The wheel rockers of a 500 kg carrier swing on steel pins. Two of these bearings sit in each rocker's boss, one from each end; 720 are needed a year.

- Pin: hardened and ground, 20 mm diameter, fixed.
- Boss: steel, bore 26 mm, length 55.5, with 0.8 mm chamfers at the bore.
- The fixed seats on either side have faces 61 mm apart, centred on the boss. The bearings must also take side thrust against them, with a little end play.
- Worst radial load on one bearing: 5 kN, in a hard stop.
- Motion: up to 3.5° each way, slow, many times an hour.
- Dusty indoor floor level.
- The owner's fitters replace them with a small press.

Small, slow swings under load suit a plain bearing better than balls, which would dent their races. I turn it from phosphor bronze bar, bore and seat in one chucking so that they are concentric.

The bush reaches 18 mm into the boss, and its 2.5 mm flange lengthens the bore. With the end chamfers off, 19.5 mm of bore carries 5,000/(20 × 19.5) = 13 MPa, which greased bronze on a hard pin bears at such slow swings. Dry, it would wear and could seize. So the fitter greases pin and bores, and packs the 19.5 mm of boss left between the two bushes with grease. There is no nipple; to renew the grease, the pin must come out.

The outside is 26.07 for a press fit in the 26 bore. The bore is made 20.12, because pressing closes it; about 0.06 of play should remain. Half-millimetre chamfers help it into the boss and the pin into the bush.

A worn bush must be pushed out from within, and a straight drift that passes through one bush passes through the other too. The fitters therefore need a hardened steel bar, 25 × 16 × 6 mm, its ends rounded to 12.5 mm radius. It goes endways through one bush, turns across the inner end of the other, and is pressed with a 19 mm rod.

The flange, 36 across, takes the side thrust. Two flanges on the boss make 60.5 mm between seats 61 apart, so the end play is 0.5.

CAD program (CadQuery, mm):

```python
"""Pivot bush."""

import cadquery as cq

LEAD_IN = 0.5
PIN_D = 20
BUSH_D = 26
BUSH_L = 18
BUSH_FLANGE = (36, 2.5)
BUSH_PRESS, BUSH_PLAY = 0.07, 0.12  # pressing closes the play to about 0.06


def turned(*profile):
    """Revolves a closed (radius, z) outline about z."""
    return cq.Workplane("XZ").polyline(profile).close().revolve(360, (0, 0), (0, 1))


a, b, c = (PIN_D + BUSH_PLAY) / 2, (BUSH_D + BUSH_PRESS) / 2, LEAD_IN
flange_r, flange_t = BUSH_FLANGE[0] / 2, BUSH_FLANGE[1]

result = turned(
    (a + c, -BUSH_L),
    (b - c, -BUSH_L),
    (b, c - BUSH_L),
    (b, 0),
    (flange_r, 0),
    (flange_r, flange_t),
    (a + c, flange_t),
    (a, flange_t - c),
    (a, c - BUSH_L),
)
```
